Case of a 100 W braking resistor element. It holds the winding in sand and passes the heat to rising air. Heights are from its lower end, x from its centre line.

- Contents: a mica-wrapped insert, 50 x 20 mm with 2 mm corners and 110 long, standing 13.25 up. Both ends are closed with cement, about 10 mm or more.
- Two grooved pins, 2.5 x 26, cross the cavity at x = ±17.75, 12 up, and carry the insert.
- Screws in the back: M3 at x = ±12, 5 up, and at x = 0, 38 and 62 up (thermal switch, flat seat 17 across); M4 at x = 0, 5 up (earth), and at x = ±12, 128 up.
- The case must conduct to the earth screw.
- Up to 250 °C.
- Space: 91 wide, 92 deep, 155 high, with air passing all round.
- 3,000 a year.

The cavity has one section from end to end, so I extrude it in 6063 and saw it to 133 mm. That leaves 9.75 mm above the insert for cement. Outside it is 60 x 30 mm, with even 5 mm walls and one void, which extrudes well. The walls also give every screw 4 or 5 mm of thread, so no nuts are needed in the sand.

The plain surface is about 0.0275 m². At roughly 21 W/m²K it sheds 100 W with a 173 K rise, an estimate that a heat run must confirm. The front has eight grooves, 2 wide and 2.5 deep; the back stays flat for the switch.

The pin holes go right through and come out in the floor of a groove. A 26 mm pin then grips 2.5 mm of the front wall and 3.5 mm of the back.

The case is anodised. That film insulates, so the threads stay bare for the earth screw.

The part in CadQuery (millimetres):

```python
"""Element housing."""

import cadquery as cq

CASE_W, CASE_D, CASE_L, CASE_R = 60, 30, 133, 1
GROOVE_W, GROOVE_DEPTH, GROOVE_R, GROOVE_PITCH, GROOVES, GROOVES_X = 2, 2.5, 0.4, 5.5, 4, 15
PIN_D, PIN_X, PIN_Z = 2.5, GROOVES_X + GROOVE_PITCH / 2, 12
CASE_WALL, CAVITY_R = 5, 2
CAVITY_W, CAVITY_D = CASE_W - 2 * CASE_WALL, CASE_D - 2 * CASE_WALL
PINS = [(s * PIN_X, PIN_Z) for s in (-1, 1)]
FIX_X, FIX_IN, SWITCH_Z, SWITCH_PITCH = 12, 5, 50, 24
FOOT_THREADS = [(s * FIX_X, FIX_IN) for s in (-1, 1)]
SLIDE_THREADS = [(s * FIX_X, CASE_L - FIX_IN) for s in (-1, 1)]
SWITCH_THREADS = [(0, SWITCH_Z + s * SWITCH_PITCH / 2) for s in (-1, 1)]
EARTH_THREAD = (0, FIX_IN)
CASE_THREADS = {3: FOOT_THREADS + SWITCH_THREADS, 4: SLIDE_THREADS + [EARTH_THREAD]}


def housing_profile():
    grooves = (
        cq.Workplane("XY")
        .pushPoints([
            (s * GROOVES_X + (i - (GROOVES - 1) / 2) * GROOVE_PITCH, -CASE_D / 2)
            for s in (-1, 1)
            for i in range(GROOVES)
        ])
        .rect(GROOVE_W, 2 * GROOVE_DEPTH)
        .extrude(CASE_L)
        .edges("|Z")
        .fillet(GROOVE_R)
    )
    cavity = (
        cq.Workplane("XY")
        .rect(CAVITY_W, CAVITY_D)
        .extrude(CASE_L)
        .edges("|Z")
        .fillet(CAVITY_R)
    )
    groove_mouths = cq.selectors.BoxSelector(
        (-CAVITY_W / 2, -CASE_D / 2 - 0.1, 1),
        (CAVITY_W / 2, -CASE_D / 2 + 0.1, CASE_L - 1),
    )
    return (
        cq.Workplane("XY")
        .rect(CASE_W, CASE_D)
        .extrude(CASE_L)
        .edges("|Z")
        .fillet(CASE_R)
        .cut(grooves)
        .edges("|Z")
        .edges(groove_mouths)
        .fillet(GROOVE_R)
        .cut(cavity)
    )


housing = housing_profile()
back = cq.Workplane("XZ", origin=(0, CASE_D / 2, 0))
for d, places in CASE_THREADS.items():
    housing = housing.cut(back.pushPoints(places).circle(d / 2).extrude(CASE_WALL))
housing = housing.cut(back.pushPoints(PINS).circle(PIN_D / 2).extrude(CASE_D))

result = housing
```
